The rear door of an electrical cabinet closes on a foam seal, and this part gives the seal its landing along the bottom. It spans two upright posts whose inner faces are 682 mm apart. The posts are 40 mm square tubes with 5 mm walls, and their corners are rounded to 7.5 mm. Heights are from the floor. The seal strip is 10 mm wide, centred at 100 mm, and must meet a flat surface in the plane of the posts' rear faces. A 3 mm plinth sheet stands directly behind that plane and ends at 88 mm. The only load is the seal's light pressure, but the surface has to stay straight after the frame is welded. The hall is dusty. We need 40 a year.

The seal covers heights from 95 to 105 mm, and the plinth stops at 88, so a bar has to bridge the gap and tie into both posts. I make it a plain strip, 682 mm long, from 80 to 112 mm high. It laps the plinth by 8 mm for a weld and leaves 7 mm of flat above the seal.

It is laser cut from 12 mm S235 plate, which welds to the frame without trouble and is painted with it. Stiffness against bowing grows with the cube of thickness, so 12 mm is 64 times as stiff as the 3 mm of the plinth. That matters because the long weld runs along one edge only. The strip needs no holes or bends, and its rear face lies flush with the posts. But its square ends meet the posts' rounded corners, which leaves a groove 7.5 mm wide and deep at each end, right under the seal, and dust would pass there. So I have both grooves filled with weld over the 24 mm from the plinth's edge up to the top of the strip, and ground flush with the posts before the frame is painted. The same welds tie the strip to the posts. They are laid once the strip stands in the frame, so the model shows the strip as it is cut, with square ends.

The model, in FreeCAD:

```python
"""Bay sill. y is the height from the floor; the posts' inner faces are at x = 385 and 1067; z = 0 is the rear face, which takes the seal, and z runs into the cabinet."""

import FreeCAD as App
import Part
from FreeCAD import Vector

RIGHT = 1110
SPLIT = 345
SHEET = 3
BAY_POST = 40
BAY_POST_X = RIGHT - SHEET - BAY_POST / 2
BAY_SILL = (80, 112, 12)

low, top, t = BAY_SILL
x0, x1 = SPLIT + BAY_POST, BAY_POST_X - BAY_POST / 2
sill = Part.makeBox(x1 - x0, top - low, t, Vector(x0, low, 0))  # as cut; in the frame, weld fills the grooves at the posts' rounded corners from the plinth's edge to the top, ground flush

result = sill
Part.show(result)
```
